Requirements for the cross rails that tie a robot cabinet's corner posts together, front and back, and carry its boards:

- The cabinet is 568 mm wide between its side panels, and the rail runs the full width.
- The posts are 30 mm wide and 55 mm deep. They'll be housed to suit, up to 35 mm deep.
- A 12 mm board may lie on top, held by 4 × 35 mm countersunk wood screws 200 mm each side of the middle.
- A 2 mm metal tray may hang on the inner face, on 3.5 × 25 mm screws 170 mm each side of the middle, at mid-height.
- Load: 100 N at mid-span.
- The same rail should serve at three levels, front and back.
- Six a year.

A plain square stick does this. At 30 × 30 mm, 100 N in the middle of the 508 mm between posts gives 12.7 N m, and 12,700 / 4,500 mm³ = 2.8 MPa, which pine carries easily. It also fits within the 35 mm that the posts can give up.

The screws set the depth. Through the 12 mm board, 23 mm of screw enters the rail, and through the tray also 23 mm. Pilot holes 24 mm deep suit both and stop short of the far face. They are 2.8 mm on top and 2.5 mm in the inner face. The two pairs stand 30 mm apart along the rail, so they never meet.

Every rail gets all four holes, drilled in a jig. Turned end for end, it serves front or back.

CAD program (FreeCAD, mm):

```python
"""Rail."""

import FreeCAD as App
import Part
from FreeCAD import Vector

WIDTH = 580
PLY = 6
IN_Y = WIDTH / 2 - PLY
RAIL = 30
RAIL_SCREW_YS = (-200, 200)
TRAY_SCREW_YS = (-170, 170)
PILOT = {3: 2, 3.5: 2.5, 4: 2.8}
X = Vector(1, 0, 0)
Z = Vector(0, 0, 1)


def holes(points, direction, d, depth):
    return [Part.makeCylinder(d / 2, depth, p, direction) for p in points]


def sheet(length, width, t):
    return Part.makeBox(length, width, t, Vector(-length / 2, -width / 2, 0))


rail = sheet(RAIL, 2 * IN_Y, RAIL)
rail = rail.cut(holes([Vector(0, y, RAIL) for y in RAIL_SCREW_YS], -Z, PILOT[4], 24))
rail = rail.cut(holes([Vector(-RAIL / 2, y, RAIL / 2) for y in TRAY_SCREW_YS], X, PILOT[3.5], 24))

result = rail
Part.show(result)
```
